A hydraulic cylinder that balances a robot arm needs a head at its rod end, which also joins it to two gas accumulators. With z = 0 at the face toward the barrel, a steel tube of 100 outside and 80 bore is welded in, and a 40 mm rod passes through on the axis. A 7 mm wide rod seal of 50 outside is backed at z = 24 by a gland with a 50 mm spigot; the gland's flange, 98 mm across and 10 thick, rests at z = 50 on four M8 screws on an 80 mm circle. The accumulators, 168 mm thick with M22 x 1.5 necks, lie beside the tube, 138 mm from the axis on either side. A filling valve, gauge, pressure switch and bursting disc (all M14 x 1.5) need the same oil. Pressure reaches 300 bar. The moving arm passes close to the head's outer corners. 200 a year.

One block can be head and manifold together, so no pipe or hose sees 300 bar. I mill it from S355 flat bar, which welds to the tube: 340 × 120 × 60 mm.

The tube enters a socket 10 mm deep. From its floor two 9 mm drillings, 35 mm off the axis, lead oil up to a 12 mm cross drilling from each end. Each cross drilling feeds one accumulator below and the small fittings at the end and front, so every port is reached by straight drilling. It stops about 4 mm short of the seal's bore.

That bore is 50 mm and starts at z = 16, which gives the seal 8 mm of room. At 300 bar the seal's ring area, 707 mm², pushes the gland with 21 kN, or 5.3 kN for each M8. The gland sits in a recess and ends flush. The corners are rounded to 50 mm to keep clear of the arm.

CAD program (CadQuery, mm):

```python
"""Barrel head."""

import math
import cadquery as cq

LEAD = 0.8  # lead-in chamfers
BARREL_D = 100
ROD_D = 40
HEAD_BLOCK = (340, 120, 60)
HEAD_SOCKET = 10
BOTTLE_X = 138
SEAL_D = 50
SEAL_Z = (16, 24)
GLAND_D = 98
GLAND_Z = 50
GLAND_PCD = 80


def facing(way, x=0, y=0, z=0):
    """The frame of a face that looks that way."""
    return cq.Plane((x, y, z), (0, 1, 0) if way[0] else (1, 0, 0), way).location


def polar(r, angle):
    return r * math.cos(math.radians(angle)), r * math.sin(math.radians(angle))


def cone_rise(small, large):
    return (large - small) / 2 / math.tan(math.radians(59))


def turned(*profile):
    """A revolve about Z through (diameter, z)."""
    return (
        cq.Workplane("XZ")
        .polyline([(d / 2, z) for d, z in profile])
        .close()
        .revolve(360, (0, 0), (0, 1))
    )


def plain(d, depth):
    return turned((0, 0), (d, 0), (d, -depth), (0, -depth - cone_rise(0, d)))


def tapped(m, grip, pitch):
    """A tapped hole for a screw that goes in by grip."""
    thread = math.ceil(grip + 2 * pitch)
    depth = thread + math.ceil(2.5 * pitch)
    core = round(m - pitch, 1)
    return turned(
        (0, 0), (m, 0), (m, -thread), (core, -thread), (core, -depth), (0, -depth - cone_rise(0, core))
    )


BOTTLE_PORTS = [facing((0, 0, -1), s * BOTTLE_X) for s in (-1, 1)]
END_PORTS = [facing((s, 0, 0), s * HEAD_BLOCK[0] / 2, 0, 40) for s in (-1, 1)]
FRONT_PORTS = [facing((0, 0, 1), s * BOTTLE_X, 0, HEAD_BLOCK[2]) for s in (-1, 1)]
OIL_WAYS = [facing((0, 0, -1), s * 35, 0, HEAD_SOCKET) for s in (-1, 1)]
GLAND_SCREWS = [facing((0, 0, 1), *polar(GLAND_PCD / 2, 45 + 90 * k), GLAND_Z) for k in range(4)]
HEAD_HOLES = [
    (END_PORTS, plain(12, HEAD_BLOCK[0] / 2 - 33)),
    (END_PORTS + FRONT_PORTS, tapped(14, 10, 1.5)),
    (BOTTLE_PORTS, tapped(22, 14, 1.5)),
    (BOTTLE_PORTS, plain(9, 42)),
    (OIL_WAYS, plain(9, 31)),  # oil ways from the rod side to both accumulators
    (GLAND_SCREWS, tapped(8, 15, 1.25)),
]

# the round corners keep clear of the moving arm
head = cq.Workplane("XY").box(*HEAD_BLOCK, centered=(True, True, False)).edges("|Z").fillet(50)

# barrel socket, rod bore, seal seat and gland seat
head = head.cut(
    turned(
        (0, 0),
        (BARREL_D + 0.2, 0),
        (BARREL_D + 0.2, HEAD_SOCKET),
        (ROD_D + 1, HEAD_SOCKET),
        (ROD_D + 1, SEAL_Z[0]),
        (SEAL_D, SEAL_Z[0]),
        (SEAL_D, GLAND_Z - LEAD),
        (SEAL_D + 2 * LEAD, GLAND_Z),
        (GLAND_D + 2, GLAND_Z),
        (GLAND_D + 2, HEAD_BLOCK[2]),
        (0, HEAD_BLOCK[2]),
    )
)

for places, drill in HEAD_HOLES:
    for at in places:
        head = head.cut(cq.Workplane(obj=drill.val().moved(at)))

result = head
```
